- Job: the shaft of a small servo motor, turning at up to 6000 rpm both ways.
- Datum: the mounting face, z forward.
- Output: end 9 k6 x 20 mm from z = 0, with a 3 x 12 mm key and an M3 centre thread.
- Load: 120 N radial at z = 10, with 2 Nm peak.
- Front bearing: 12 mm bore, z = −15.3 to −7.3, inner ring 17.1 mm over its shoulder, held both ways. The shaft seal fills z = −5.5 to −0.5, and its two lips run on 12 mm at z = −5 and −2.4.
- Rotor cores and balance rings: 13 mm bore, z = −54.6 to −18.6, with a 3 x 28 mm key.
- Rear bearing: 8 mm bore, z = −67 to −60.
- Spacer: 8 mm bore, z = −72 to −67. Resolver rotor: 6.35 mm bore, z = −88 to −72, with a 2 x 10 mm key. Both are clamped against the rear bearing.
- A fixed cover lies at z = −96.7.
- 5,000 a year.

The diameters fall from a 15.5 mm collar toward both ends, so every part slides on from its own side and meets a shoulder or the part before it. The collar lies between rotor and front bearing and stays below the bearing's 17.1 mm ring. Total length is 116 mm, with 0.7 mm left to the cover.

Stress is low. At the 9 mm shoulder, 120 N × 10 mm gives 17 MPa in bending, and 2 Nm gives 14 MPa in torsion. The seal's track decides the material: 42CrMo4 is turned, hardened under the lips and ground there and on the bearing seats.

A 30° ramp down to 10.6 mm leads the seal on without cutting its lip. A groove beside the front bearing takes a circlip. At the rear, an M6 thread takes the nut that clamps resolver and spacer against the bearing. The rotor seat is 12.98 mm, a slip fit for bonding. Three round-ended keyways lie in line, so they are milled in one set-up.

CAD program (build123d, mm):

```python
"""Shaft. z = 0 is its rear end, 96 mm behind the mounting face, and z runs forward.
The AT_ values count from the motor's rear face, 3 mm behind the shaft's end."""

import math
from build123d import *

COVER_L, FEEDBACK_L, HOUSING_L, SHIELD_L = 5, 33, 50, 11
AT_FEEDBACK = COVER_L
AT_HOUSING = AT_FEEDBACK + FEEDBACK_L
AT_SHIELD = AT_HOUSING + HOUSING_L
LEAD_IN, SHAFT_LEAD = 0.4, 0.3  # half the chamfer on the thread's end, and the chamfer on the shaft's steps
FIT = 0.02  # play of slip fits
SCREWS = {2: (0.4, 3.8, 2, 1.5), 2.5: (0.45, 4.5, 2.5, 2), 3: (0.5, 5.5, 3, 2.5), 4: (0.7, 7, 4, 3)}
RUN_OUT = 1.6  # a blind hole is drilled so many pitches deeper than it is tapped
PILOT_SINK = 0.5
FRONT_BEARING = (12, 17.1, 28, 8)  # 6001: bore, over the inner ring, outside, width
BORE_CLIP = (29.4, 1.2)  # DIN 472 28: groove diameter, thickness
SHAFT_CLIP = (11.5, 1)  # DIN 471 12
SEAL_W = 5
AT_FLANGE = AT_SHIELD + SHIELD_L
AT_SEAL = AT_FLANGE - PILOT_SINK - SEAL_W
SEAL_ROOM = 0.6  # behind the seal, which is pressed in flush: the shaft's circlip turns clear of it under the preload
AT_BORE_CLIP = AT_SEAL - SEAL_ROOM - BORE_CLIP[1]
AT_FRONT_BEARING = AT_BORE_CLIP - FRONT_BEARING[3]
REAR_BEARING = (8, 12.5, 22, 7)  # 608
SPRING_SEAT = 25.4
SPRING_L = 1.6
RESOLVER_BORE = 6.35
RESOLVER_L = 16
RESOLVER_SEAT = 22
STACK_L = 30
STACK_FROM = 9.4
AT_STACK = AT_HOUSING + STACK_FROM
CORE_BORE = 13
CORE_L = STACK_L / 2
BALANCE_T = 3
AT_SHAFT = 3
AT_RESOLVER = AT_FEEDBACK + RESOLVER_SEAT - RESOLVER_L
AT_REAR_BEARING = AT_FEEDBACK + SPRING_SEAT + SPRING_L
NUT_D = 6
NUT_THREAD_L = 8.5
RELIEF_D = 4.6
RELIEF_W = 2
END_D, END_L, END_TAP = 9, 20, 9  # IEC 60072-1 shaft end 9 k6 x 20, its shoulder in the plane of the mounting face, with a DIN 332 M3 centre
RAMP_D, RAMP_ANGLE = 10.6, 30  # the seal's way onto its seat
END_KEY, CORE_KEY, RESOLVER_KEY = (3, 12, 1.8), (3, 28, 1.8), (2, 10, 1.2)  # DIN 6885 A: width, length, depth in the shaft
KEY_FROM_END = 4
K5 = 0.005  # the middle of the tolerance of bearing seats and shaft end
SHAFT_STEPS = [  # diameter, and how far from the shaft's rear end it ends
    (NUT_D, NUT_THREAD_L + RELIEF_W),
    (RESOLVER_BORE - FIT, AT_RESOLVER + RESOLVER_L + 0.5 - AT_SHAFT),
    (REAR_BEARING[0] + K5, AT_REAR_BEARING + REAR_BEARING[3] - AT_SHAFT),
    (11, AT_STACK - BALANCE_T - SHAFT_LEAD - AT_SHAFT),
    (CORE_BORE - FIT, AT_STACK + STACK_L + BALANCE_T - AT_SHAFT),
    (15.5, AT_FRONT_BEARING - AT_SHAFT),
    (FRONT_BEARING[0] + K5, AT_FLANGE - AT_SHAFT),
    (END_D + K5, AT_FLANGE + END_L - AT_SHAFT),
]
SHAFT_L = SHAFT_STEPS[-1][1]
SHAFT_GROOVE = AT_FRONT_BEARING + FRONT_BEARING[3] - AT_SHAFT
KEYWAYS = [  # which key, on which diameter, and where
    (END_KEY, END_D, SHAFT_L - KEY_FROM_END - END_KEY[1] / 2),
    (CORE_KEY, CORE_BORE, AT_STACK + CORE_L - AT_SHAFT),
    (RESOLVER_KEY, RESOLVER_BORE, AT_RESOLVER + RESOLVER_L / 2 + 1.5 - AT_SHAFT),
]
UP = (Align.CENTER, Align.CENTER, Align.MIN)
DOWN = (Align.CENTER, Align.CENTER, Align.MAX)


def tan(angle):
    return math.tan(math.radians(angle))


def section(*points):
    """Half a section through the z axis, from (radius, z) points."""
    with BuildSketch(Plane.XZ) as sketch:
        with BuildLine():
            Polyline(*points, close=True)
        make_face()
    return sketch.sketch


def tapped(d, depth):
    """What drill and tap take out of a blind hole, from z = 0 down."""
    core, floor = (d - SCREWS[d][0]) / 2, -depth - RUN_OUT * SCREWS[d][0]
    with BuildPart() as hole:
        revolve(section((0, 0), (d / 2, 0), (d / 2, -depth), (core, -depth), (core, floor), (0, floor - core * tan(20))))
    return hole.part


def shaft_profile(steps, first=0):
    """(radius, z) along stepped diameters, with a lead-in on each outer corner and a ramp on the seal's seat."""
    points, start = [], first
    for k, (d, end) in enumerate(steps):
        before, after = (steps[k - 1][0] if k else 0), (steps[k + 1][0] if k + 1 < len(steps) else 0)
        lead = min(SHAFT_LEAD, (d - before) / 2) if k else 2 * LEAD_IN
        points += [(d / 2 - lead, start), (d / 2, start + lead)] if d > before else [(d / 2, start)]
        ramp = (d - RAMP_D) / 2 if k == len(steps) - 2 else 0
        points += [(d / 2, end - (ramp / tan(RAMP_ANGLE) or SHAFT_LEAD)), (d / 2 - (ramp or SHAFT_LEAD), end)] if d > after else [(d / 2, end)]
        start = end
    return [p for k, p in enumerate(points) if not k or math.dist(p, points[k - 1]) > 1e-6]


with BuildPart() as shaft:
    revolve(section((0, 0), *shaft_profile(SHAFT_STEPS), (0, SHAFT_L)))
    for root, start, width in ((RELIEF_D, NUT_THREAD_L, RELIEF_W), (SHAFT_CLIP[0], SHAFT_GROOVE, SHAFT_CLIP[1] + 0.1)):
        revolve(section((root / 2, start), (8, start), (8, start + width), (root / 2, start + width)), mode=Mode.SUBTRACT)
    for (width, length, deep), d, z in KEYWAYS:
        with BuildSketch(Plane((0, d / 2 - deep, z), x_dir=(0, 0, 1), z_dir=(0, 1, 0))):
            SlotOverall(length, width)
        extrude(amount=width, mode=Mode.SUBTRACT)
    with Locations((0, 0, SHAFT_L)):
        add(tapped(3, END_TAP), mode=Mode.SUBTRACT)
        Cone(0, 2, 2 / tan(30), align=DOWN, mode=Mode.SUBTRACT)
    Cone(1, 0, 1 / tan(30), align=UP, mode=Mode.SUBTRACT)

result = shaft.part
```
